At the masthead of our survey boat a rod aerial has to be held beside an upright tube. The tube is aluminium, 32 mm outside, with an open top during assembly. The aerial has an aluminium base sleeve 48 mm in diameter. Their axes are parallel and 56 mm apart.

Two identical holders do the job, one 55 mm above the other; that makes eight a year. Aerial and radio together weigh 0.8 kg. In a 25 m/s wind the aerial takes about 11 N, centred some 240 mm above the lower holder. It must be possible to set the height on assembly and to take the aerial off again with a hand tool. Sun, salt spray and constant small vibration.

The wind makes 11 N × 240 mm = 2.6 N m, and over 55 mm that is only about 48 N on a holder. Simplicity matters more than strength, so each is one plate with two holes and no separate cap.

It is laser-cut from 12 mm 5052, 116 × 68 mm with 22 mm corners. The bores are 32.4 and 48.4 mm, which lets the plate slide down over the tube and the aerial slide in, and leaves 15.6 mm of metal between them.

An M6 set screw enters from each end at mid-thickness and presses tube or sleeve against the far side of its bore. The end walls are 9.8 mm thick, over one and a half screw diameters of thread. The 12 mm plate leaves 3 mm either side of the screw, and the ends stay flat for 24 mm, so the drill starts square.

The model, in CadQuery:

```python
"""Aerial clamp."""

import cadquery as cq

STUB_D = 32
AERIAL_D = 48
AERIAL_X = -56
CLAMP_T = 12
CLAMP_RIM = 10

clamp = (
    cq.Workplane("XY")
    .box(
        -AERIAL_X + (AERIAL_D + STUB_D) / 2 + 2 * CLAMP_RIM,
        AERIAL_D + 2 * CLAMP_RIM,
        CLAMP_T,
        centered=(True, True, False),
    )
    .translate(((AERIAL_X - AERIAL_D / 2 + STUB_D / 2) / 2, 0, 0))
    .edges("|Z")
    .fillet(22)
    .faces(">Z")
    .workplane(origin=(0, 0, 0))
    .pushPoints([(0, 0)])
    .hole(STUB_D + 0.4)
    .pushPoints([(AERIAL_X, 0)])
    .hole(AERIAL_D + 0.4)
)

# M6 set screws
clamp = clamp.cut(cq.Workplane("YZ", origin=(0, 0, CLAMP_T / 2)).circle(6 / 2).extrude(STUB_D))
clamp = clamp.cut(cq.Workplane("YZ", origin=(AERIAL_X, 0, CLAMP_T / 2)).circle(6 / 2).extrude(-AERIAL_D))

result = clamp
```
